The control box of a food machine needs its front, sloping desk and roof, between side walls whose inner faces are 387.6 mm apart and whose outline, from the lower back edge, runs 192 mm forward, up to 378 mm, back to 135 mm forward at 510 mm high, and level to the back. Through the front, a plate of switchgear 320 x 310 mm, centred 3 mm left of the middle and 185 mm up, must go in and out with its inverter, which stands 19 mm above the plate's top edge; a frame with 2 mm corner bends stands round that opening and presses into the door's gasket, and the door's hinges are welded on 189 mm right of the middle. The desk takes eight 22 mm control devices, among them an emergency stop with a 40 mm head that is struck by hand, and a cover plate of 382 x 136 x 1.2 mm held by six M4 screws; dust must stay out, and 200 boxes a year are built.

Front, desk and roof are one sheet, so no seam crosses the top or the desk, where dust would settle and work its way in. It is 1.2 mm stainless 304, laser-cut flat with all its openings and then bent twice.

The door opening is 330 x 335 mm. The switchgear plate passes with 5 mm at each side. With the inverter it is 329 mm high, which leaves 6 mm in height: it goes in 6 mm below its place, with 3 mm free above and below, and is then lifted to its screws. Like the plate, the opening lies 3 mm left of the middle, which leaves a strip of 32 mm on the right for the hinges and 26 mm on the left. Its corners have a 2 mm radius, the same as the frame that stands on them.

The desk has eight 22.5 mm holes in two rows, 80 mm apart along a row and 65 mm between the rows, which leaves 30 mm or more free between the emergency stop's head and its neighbours. Six 5.4 mm holes take pressed-in M4 nuts for the cover plate. With that plate on, the devices are clamped to 2.4 mm of steel instead of 1.2 mm.

The part in FreeCAD (millimetres):

```python
"""Box front."""

from math import atan2, degrees, pi, tan
import FreeCAD as App
import Part
from FreeCAD import Vector

RIGHT = Vector(1, 0, 0)
CLINCH = {4: (5.4, 7.9, 2), 5: (6.4, 8.7, 2), 6: (8.7, 11, 4)}  # shank, body, height
SHEET_T = 1.2
BOX_W, BOX_D, BOX_H, BOX_KNEE, BOX_TOP_D = 390, 192, 510, 378, 135
COLLAR_R = 2
BOX_OPENING = (330, 335)
BOX_OPENING_X = -3
DOOR_ZS = (2, 375)
DOOR_MID = sum(DOOR_ZS) / 2
BUTTONS_A_ROW, BUTTON_PITCH, BUTTON_ROWS, BUTTON_HOLE = 4, 80, (25, -40), 22.5  # 22 mm devices, about the middle of the desk
DESK_SCREW_GRID = (180, 118, 3, 2)


def edges_at(shape, points):
    """The edges whose middles are at the points."""
    return [e for e in shape.Edges if any((e.CenterOfMass - p).Length < 0.01 for p in points)]


slope = atan2(BOX_H - BOX_KNEE, BOX_D - BOX_TOP_D)
BOX_PROFILE = [Vector(0, 0, BOX_H), Vector(0, -BOX_TOP_D, BOX_H), Vector(0, -BOX_D, BOX_KNEE), Vector(0, -BOX_D, 0)]
inside = [
    Vector(0, 0, BOX_H - SHEET_T),
    Vector(0, -BOX_TOP_D + SHEET_T * tan(slope / 2), BOX_H - SHEET_T),
    Vector(0, -BOX_D + SHEET_T, BOX_KNEE - SHEET_T * tan((pi / 2 - slope) / 2)),
    Vector(0, -BOX_D + SHEET_T, 0),
]
DESK = App.Placement(Vector(0, -(BOX_D + BOX_TOP_D) / 2, (BOX_KNEE + BOX_H) / 2), App.Rotation(RIGHT, degrees(slope)))
BUTTONS = [((k - (BUTTONS_A_ROW - 1) / 2) * BUTTON_PITCH, row) for row in BUTTON_ROWS for k in range(BUTTONS_A_ROW)]
pitch_x, pitch_y, count_x, count_y = DESK_SCREW_GRID
DESK_SCREWS = [
    ((i - (count_x - 1) / 2) * pitch_x, (j - (count_y - 1) / 2) * pitch_y)
    for i in range(count_x) for j in range(count_y)
]

# bent sheet
width = BOX_W - 2 * SHEET_T
section = Part.Face(Part.makePolygon(BOX_PROFILE + inside[::-1] + BOX_PROFILE[:1]))
section.translate(RIGHT * (-width / 2))
front = section.extrude(RIGHT * width)
front = front.makeFillet(2 * SHEET_T, edges_at(front, BOX_PROFILE[1:3]))
front = front.makeFillet(SHEET_T, edges_at(front, inside[1:3]))

# door opening
opening_w, opening_h = BOX_OPENING
opening = Part.makeBox(
    opening_w, 3 * SHEET_T, opening_h,
    Vector(BOX_OPENING_X - opening_w / 2, -BOX_D - SHEET_T, DOOR_MID - opening_h / 2),
)
opening = opening.makeFillet(COLLAR_R, [e for e in opening.Edges if e.BoundBox.YLength > SHEET_T])

# desk holes
holes = [
    Part.makeCylinder(diameter / 2, 4 * SHEET_T, Vector(x, y, -2 * SHEET_T)).transformed(DESK.toMatrix())
    for diameter, places in ((BUTTON_HOLE, BUTTONS), (CLINCH[4][0], DESK_SCREWS))
    for x, y in places
]

result = front.cut([opening] + holes)
Part.show(result)
```
